A battery of about 9 kg slides sideways into a cleaning robot on a pair of guides, and staff change it by hand. With two guides in each of 2,000 robots, 4,000 are needed a year.

Take the battery's travel line as y = 0, the deck as z = 0 and the middle of the guide as x = 0, in mm.

- The battery's tray is 3 thick and its edges are at y ±60.5. Its underside must run at z 4 to meet a fixed connector.
- Above the tray the battery's cover reaches y ±56.5.
- The deck has threaded M4 inserts at x −130, 0 and 130, y ±68.5, and an opening out to y ±25.
- A sprung 6 mm pin in the tray drops at x −150, y −35.5 and must hold the battery in.
- The tray may not lift out when the robot is knocked.
- The tray arrives by hand, slightly askew. Over its leading 30 mm it narrows to y ±52.5.

Since the tray needs the same support all along its travel, the guide is a 6063-T6 extrusion, 330 mm long. Its 4 mm base sets the running height and carries the tray from y 30 outward.

A 2.5 mm wall and lip wrap the tray's edge. The slot is 3.5 mm high for the 3 mm tray, and its side stands 0.5 mm off the edge. The lip covers the edge by 2.5 mm, which keeps the battery down, and still clears the cover by 1.5 mm.

Both ends are cut at 45°, so a tray whose leading edge is held a little low rides up onto the base. Sideways, the tray's own taper finds the walls. Three M4 screws sit outside the wall, away from the tray.

One part serves both sides of the battery when turned by 180°. The lock hole, 6.2 mm, is drilled at both x −150 and x 150, but the turn alone brings the one at x 150 under the pin, at x −150, y −35.5. On the other side of the battery both holes stay unused. The hole at x −150 thus serves on neither side and should be left out before the part is made, which saves 4,000 holes a year.

The part in build123d (millimetres):

```python
"""Battery rail."""

import math
from build123d import *

UP = (0, 0, 1)
RIGHT = (1, 0, 0)
BACK = (0, 1, 0)
CLEAR = {3: 3.4, 4: 4.5, 5: 5.5, 6: 6.6, 8: 9}  # clearance holes by thread
PACK_Y = -56.5
PACK_LOCK = (-200, -92)
RAIL_X0 = -215
RAIL_X1 = 115
RAIL_SCREWS = (-130, 0, 130)


def corners(points):
    """Each corner (u, v, radius) with its radius and the directions that lead into and out of it."""
    spots = [Vector(*p[:2]) for p in points]
    for k, p in enumerate(points):
        yield spots[k], p[2] if len(p) > 2 else 0, (spots[k] - spots[k - 1]).normalized(), (spots[(k + 1) % len(spots)] - spots[k]).normalized()


def shrunk(points, by):
    """The outline moved inward by a distance."""
    hand = math.copysign(1, sum(a[0] * b[1] - a[1] * b[0] for a, b in zip(points, points[1:] + points[:1])))
    moved = [(p + Vector(-a.Y - b.Y, a.X + b.X) * (hand * by / (1 + a.dot(b))), r and r - by * math.copysign(1, hand * a.cross(b).Z)) for p, r, a, b in corners(points)]
    return [(p.X, p.Y, max(r, 0)) for p, r in moved]


def outline(points, w, axis="z"):
    """A closed wire of lines and corner arcs across an axis: (x, y) across z, (y, z) across x, (x, z) across y."""
    lay = lambda p: Vector({"z": (p.X, p.Y, w), "x": (w, p.X, p.Y), "y": (p.X, w, p.Y)}[axis])
    arcs, edges = [], []
    for p, r, a, b in corners(points):
        turn = math.acos(max(-1, min(1, a.dot(b)))) / 2
        arcs.append((p - a * r * math.tan(turn), p + (b - a).normalized() * r * (1 / math.cos(turn) - 1) if r else None, p + b * r * math.tan(turn)))
    for (start, middle, end), following in zip(arcs, arcs[1:] + arcs[:1]):
        if middle is not None:
            edges.append(Edge.make_three_point_arc(lay(start), lay(middle), lay(end)))
        if (following[0] - end).length > 1e-6:
            edges.append(Edge.make_line(lay(end), lay(following[0])))
    return Wire(edges)


def prism(points, w0, w1, axis="z", draft=0):
    """An outline extruded from w0 to w1; with draft it narrows on the way."""
    if draft:
        return Solid.make_loft([outline(points, w0, axis), outline(shrunk(points, abs(w1 - w0) * math.tan(math.radians(draft))), w1, axis)], ruled=True)
    return Solid.extrude(Face(outline(points, w0, axis)), Vector({"x": RIGHT, "y": BACK, "z": UP}[axis]) * (w1 - w0))


def rod(at, way, d, length, draft=0):
    plane = Plane(at, z_dir=way)
    return Solid.make_cone(d / 2, d / 2 - length * math.tan(math.radians(draft)), length, plane) if draft else Solid.make_cylinder(d / 2, length, plane)


def cut(*solids):
    add(list(solids), mode=Mode.SUBTRACT)


def keep(solid):
    add(solid, mode=Mode.INTERSECT)


def holes(spots, way, d, depth, draft=0):
    cut(*[rod(at, way, d, depth, draft) for at in spots])


def level(spots, z):
    return [(*p, z) for p in spots]


def grid(centre, a, b):
    """Two or four spots at +-a and +-b from a centre."""
    return [(centre[0] + u, centre[1] + v) for u in sorted({-a, a}) for v in sorted({-b, b})]


RAIL_X, RAIL_SCREW_Y = (RAIL_X0 + RAIL_X1) / 2, 68.5
RAIL_LOCKS = grid((0, PACK_Y - PACK_LOCK[1]), RAIL_X - PACK_LOCK[0], 0)
RAIL_SECTION = [(30, 0, 0.5), (73, 0, 0.5), (73, 4, 0.5), (63.5, 4, 0.5), (63.5, 10, 1), (58, 10, 0.5), (58, 7.5, 0.5), (61, 7.5, 0.4), (61, 4, 0.4), (30, 4, 0.5)]

half = (RAIL_X1 - RAIL_X0) / 2
with BuildPart() as rail:  # y is measured from the battery's middle
    add(prism(RAIL_SECTION, -half, half, "x"))
    keep(prism([(-half, 0), (half, 0), (half - 12, 12), (12 - half, 12)], 0, 80, "y"))  # sloping ends lead the tray in
    holes([(x, RAIL_SCREW_Y, 0) for x in RAIL_SCREWS], UP, CLEAR[4], 4)
    holes(level(RAIL_LOCKS, 0), UP, 6.2, 4)

result = rail.part
```
